This wheel works in a servo's gearbox directly above the motor, and has to reach over a fixed hood. Datum: its axis and lower face, mm.

- Hood: 6.8 across, up to 1.85. On it a 3.2 tower rises to 4.2.
- Driving pinion: ten teeth, module 0.3, 20°, shift +0.4, on 9 centres, from −0.6 to 1.7. Ratio 5:1.
- It carries a steel pinion by a toothed spigot, 4.34 over its tips, from 4.2 to 5.7, and passes 0.12 N m to it.
- Neighbours: a wheel below −0.6; a gear from 1.7 upward that comes within 5.8 of the axis; a wheel above 6.2.
- 800 rpm, greased, reversing. 300,000 a year.

The teeth lie at the bottom and the pinion's seat at the top, with a fixed hood between, so the wheel becomes a bell. I turn it from C360 brass: hub, rim and bore in one holding, so that they share an axis, and the hollow in a second.

The hollow is 7.5 mm across and clears the hood by at least 0.35 mm. The hub is 9.6 mm outside, which leaves a 1.05 mm wall and stays 1 mm from the neighbouring gear. It is also well inside the tooth roots, so the hob can pass.

Fifty teeth, shifted −0.4, suit the pinion. The rim is 1.2 mm thick: 0.12 N m puts 16 N on a tooth, about 126 MPa at its root.

The hub's roof is 1.5 mm thick with a reamed 4.3 mm bore. The steel spigot's teeth cut 0.02 mm per side into it and lock against turning.

The model, in CadQuery:

```python
"""Second wheel."""

import math
import cadquery as cq


class Gear:
    def __init__(self, module, teeth, shift, face, thinned):
        self.module = module
        self.teeth = teeth
        self.shift = shift
        self.face = face
        self.thinned = thinned  # its share of the mesh's backlash

    @property
    def pitch_r(self):
        return self.module * self.teeth / 2

    @property
    def tip_r(self):
        return self.pitch_r + self.module * (1 + self.shift)

    @property
    def root_r(self):
        return self.tip_r - 2.25 * self.module


PRESSURE_ANGLE, SHIFT = 20, 0.4
WHEEL_1 = Gear(0.3, 50, -SHIFT, 1, 0.04)
PINION_1, WHEEL_2 = Gear(0.3, 10, SHIFT, 2.3, 0.01), Gear(0.3, 50, -SHIFT, 1.2, 0.04)
PINION_3 = Gear(0.5, 10, SHIFT, 4.5, 0.01)
SEAT_2 = 4.3
SPIGOT_L = 1.5
HUB_D, HUB_BORE = 9.6, 7.5  # wheel 2's hollow hub
LEAD_IN, EDGE_BREAK = 0.3, 0.15  # on the hub's outer edge, and at the mouth of the pinion's seat
DECK_Z = 24
THRUST_H = 0.25
FACE_GAP = 0.5
RIM_GAP = 0.6
GEAR_1_Z = DECK_Z + THRUST_H
WHEEL_2_Z = GEAR_1_Z + WHEEL_1.face + RIM_GAP
GEAR_3_Z = GEAR_1_Z + WHEEL_1.face + PINION_1.face
WHEEL_3_Z = GEAR_3_Z + PINION_3.face
HUB_H = WHEEL_3_Z - FACE_GAP - WHEEL_2_Z


def tooth_gaps(gear):
    """The gaps between involute teeth, with a tooth on +X."""
    pressure = math.radians(PRESSURE_ANGLE)
    base_r, foot_r = gear.pitch_r * math.cos(pressure), gear.root_r + 0.25 * gear.module
    thickness = gear.module * (math.pi / 2 + 2 * gear.shift * math.tan(pressure)) - gear.thinned

    def flank(r):
        roll = math.acos(base_r / min(r, gear.tip_r))
        angle = math.pi / gear.teeth - thickness / (2 * gear.pitch_r) - math.tan(pressure) + pressure + math.tan(roll) - roll
        return r * math.cos(angle), r * math.sin(angle)

    upper = [flank(foot_r + (gear.tip_r + 0.005 - foot_r) * (k / 4) ** 1.5) for k in range(5)]
    lower = [(x, -y) for x, y in reversed(upper)]
    x, y = flank(gear.tip_r + gear.module)
    gap = (
        cq.Workplane("XY")
        .moveTo(*upper[0])
        .spline(upper[1:], includeCurrent=True)
        .lineTo(x, y)
        .lineTo(x, -y)
        .lineTo(*lower[0])
        .spline(lower[1:], includeCurrent=True)
        .threePointArc((gear.root_r, 0), upper[0])
        .close()
        .extrude(gear.face)
        .val()
    )
    return (
        cq.Workplane("XY")
        .polarArray(0, 180 / gear.teeth, 360, gear.teeth)
        .eachpoint(lambda loc: gap.moved(loc))
    )


gear, ceiling = WHEEL_2, HUB_H - SPIGOT_L

# its hollow hub stands over the motor's hood
wheel = (
    cq.Workplane("XZ")
    .polyline([
        (HUB_BORE / 2, 0), (gear.tip_r, 0), (gear.tip_r, gear.face), (HUB_D / 2, gear.face),
        (HUB_D / 2, HUB_H - LEAD_IN), (HUB_D / 2 - LEAD_IN, HUB_H),
        (SEAT_2 / 2 + EDGE_BREAK, HUB_H), (SEAT_2 / 2, HUB_H - EDGE_BREAK),
        (SEAT_2 / 2, ceiling), (HUB_BORE / 2, ceiling),
    ])
    .close()
    .revolve(360, (0, 0, 0), (0, 1, 0))
    .cut(tooth_gaps(gear))
)

result = wheel
```
